On each side of a tracked pool cleaner two idle wheels press the track round its drive pulley. This part carries one idle wheel and sets the track's tension. Stations are distances from the machine's middle plane, in mm.

- It sits on a fixed post, 10 across, from station 197 to 216, with a 4.2 screw into its end.
- The wheel's bore is 17.9, between stations 199.6 and 215.1.
- The side cover supports the outer end in a bore of 13.9, concentric with the post, from station 216.5 to 223.
- A fixed rib, 1.3 thick, stands 11.2 to 15.2 from the post's axis, up to station 198.3.
- The track turns 104 degrees round each wheel. The pair must take up or give 4.5 of track, and hold its setting.
- Radial load: 260 N at the drive's peak.
- Sandy, chlorinated water; set with a screwdriver.
- 48,000 a year.

To move a wheel on a fixed post, the barrel is made eccentric. At a 104 degree turn, 1 mm of shift takes up about 1.6 mm of track. A throw of 1.5 mm on two wheels therefore gives up to 4.7 mm each way.

Friction under one screw shouldn't hold that setting. The inner flange has 24 notches, 1.5 mm wide, and one of them drops over the fixed rib: steps of 15 degrees that can't creep. At assembly the cam stands out over the rib until it has been turned by a slot in its end; then it is pushed home and its screw is driven. To reset it the screw must come right out, as its head fills the middle of the slot, and the blade must be at least 10 mm wide to span the 8.8 mm well. The neck ends 0.5 mm inside the cover, with nothing to grip, so an M5 screw is turned three turns into the 4.6 mm hole to draw the cam out: 1 mm clears the rib, and the cover leaves 1.3 mm. The M5 screw is backed out again before the cam is turned.

The barrel is 17.6 mm across. Its thinnest wall over the 10.25 mm bore is 2.2 mm, and 260 N over 17.6 x 15.5 mm is only 1 MPa. The outer neck, 13.6 mm, is concentric with the post, so the cover supports it at any setting. It is moulded in ASA, parted at the notched flange.

CAD program (FreeCAD, mm):

```python
"""Tension cam."""

import math
import FreeCAD as App
import Part
from FreeCAD import Vector

DRAFT = 1
CAM_D = 17.6
CAM_THROW = 1.5
CAM_NECK = 13.6
CAM_X, CAM_R, CAM_NOTCHES = (197.3, 199.3, 215.2, 222.5), 12.5, 24  # where flange, barrel and neck begin and end
POST_D, POST_END = 10, 216
CLEAR_42 = 4.6


def tan(degrees):
    return math.tan(math.radians(degrees))


def peg(d, z0, z1, draft=DRAFT, x=0):
    """A boss or a cored hole at x: d across at z0, narrowing toward z1."""
    height = abs(z1 - z0)
    base = Vector(x, 0, z0)
    axis = Vector(0, 0, 1 if z1 > z0 else -1)
    if draft:
        return Part.makeCone(d / 2, d / 2 - height * tan(draft), height, base, axis)
    return Part.makeCylinder(d / 2, height, base, axis)


# The idle wheel's eccentric pin. With its screw out it is turned by its slot, and then a notch goes over the fixed rib
back, start, end, top = CAM_X
flange = Part.makeCylinder(CAM_R, start - back, Vector(0, 0, back))
notch = Part.makeBox(3, 1.5, start - back, Vector(CAM_R - 1.5, -0.75, back))
flange = flange.cut([
    notch.rotated(Vector(0, 0, 0), Vector(0, 0, 1), i * 360 / CAM_NOTCHES)
    for i in range(CAM_NOTCHES)
])

part = flange.multiFuse([
    peg(CAM_D, start, end, 0.6, CAM_THROW),
    peg(CAM_NECK, end, top, 0.6),
]).removeSplitter()

part = part.cut(peg(POST_D + 0.25, back, POST_END, 0.6))
part = part.cut(peg(POST_D + 1.4, back, back + 0.6, 45))
part = part.cut(peg(8.8, top, POST_END + 2.5))
part = part.cut(peg(CLEAR_42, POST_END, top, 0))

# The slot runs right across the neck and narrows toward its floor
floor = 1 - 2.5 * tan(DRAFT)
slot = Part.Face(Part.makePolygon([
    Vector(-CAM_R, -1, top),
    Vector(-CAM_R, 1, top),
    Vector(-CAM_R, floor, top - 2.5),
    Vector(-CAM_R, -floor, top - 2.5),
    Vector(-CAM_R, -1, top),
])).extrude(Vector(2 * CAM_R, 0, 0))
part = part.cut(slot)

result = part.removeSplitter()
Part.show(result)
```
